Design the carrier for two bearings of a rack pinion on a gantry's truck. It must let us set the tooth mesh by 1 mm either way.

The truck's flat seat is z = 0, positive away from the rack. Behind it is an opening 72.1 mm wide and 74.1 mm long toward the rack. Around it are four M8 threads on a 90 mm circle. An M6 set screw in the truck bears on the carrier from the side away from the rack, at z = -9.

The bearings are 30 × 55 × 13 mm and begin at z = -15.2 and 28. A 30.2 mm spacer separates their inner rings. A coupling turns beyond z = 46. The pinion's load puts up to 5.7 kN on the bearing nearer the rack. The air is dusty; the bearings are sealed. We need 160 a year.

A turned flange housing holds both bearings in line and slides as one unit. Its 71.97 mm pilot fits the opening's width but has about 1 mm free at either end, toward and away from the rack. The four screw holes are 10 mm for M8, which allows the same travel. The set screw pushes on the pilot, and the screws then clamp the 108 mm flange, 12 mm thick.

The pilot is 15.2 mm long, so the first bearing sits inside the truck's wall, close to the pinion. A 70 mm barrel carries the second and ends at z = 41, clear of the coupling.

Between the two 55 mm seats, a 48 mm bore leaves shoulders 30.0 mm apart. The spacer is 0.2 mm longer, so pressing the inner rings home can't jam the bearings.

S235 is turned and bored, drilled in a jig and blackened. The wall around the loaded bearing is 8.5 mm.

CAD program (CadQuery, mm):

```python
"""Pinion housing."""

import cadquery as cq

SPAN = 3600
TUBE = 228.6
HALF = TUBE / 2
BRIDGE_L = 3240
PINION_W = 20
STRIP_T = 16
MESH_TRAVEL = 1
FLOAT = 1.5  # each way, of the left truck across its rail
TRUCK_RACK = SPAN / 2 - HALF - STRIP_T - BRIDGE_L / 2  # the rack's back

HOUSING_SEAT, HOUSING_D, HOUSING_FLANGE = 8, 72, 108
FLANGE_T = 12
BORE_D = 48
CHAMFER = 0.5
PINION_BEARING = (30, 55, 13)
X_PINION_AT = HOUSING_SEAT - (TRUCK_RACK - FLOAT - 1 - PINION_W / 2)  # 1 clear of the hold-down strip at the end of the float
X_BEARING_AT = (X_PINION_AT + PINION_W / 2 + 4, 28)

# flange with its screw holes, then the boss above and the spigot below
body = (
    cq.Workplane("XY")
    .circle(HOUSING_FLANGE / 2)
    .polarArray(90 / 2, 45, 360, 4)
    .circle((8 + 2 * MESH_TRAVEL) / 2)
    .extrude(FLANGE_T)
    .faces(">Z").workplane()
    .circle(70 / 2)
    .extrude(X_BEARING_AT[1] + 1)
    .faces("<Z").workplane()
    .circle((HOUSING_D - 0.03) / 2)
    .extrude(-X_BEARING_AT[0])
)

# bearing seats at both ends and the bore between them
body = (
    body.faces("<Z").workplane()
    .hole(PINION_BEARING[1], PINION_BEARING[2])
    .faces(">Z").workplane()
    .hole(PINION_BEARING[1], PINION_BEARING[2] + 0.2)
    .faces(">Z").workplane()
    .hole(BORE_D)
)

# both ends, the flange's rim and the bore's shoulders
result = (
    body.faces("<Z or >Z").edges()
    .chamfer(CHAMFER)
    .edges("%CIRCLE")
    .filter(lambda e: round(e.radius(), 3) in (HOUSING_FLANGE / 2, BORE_D / 2))
    .chamfer(CHAMFER)
)
```
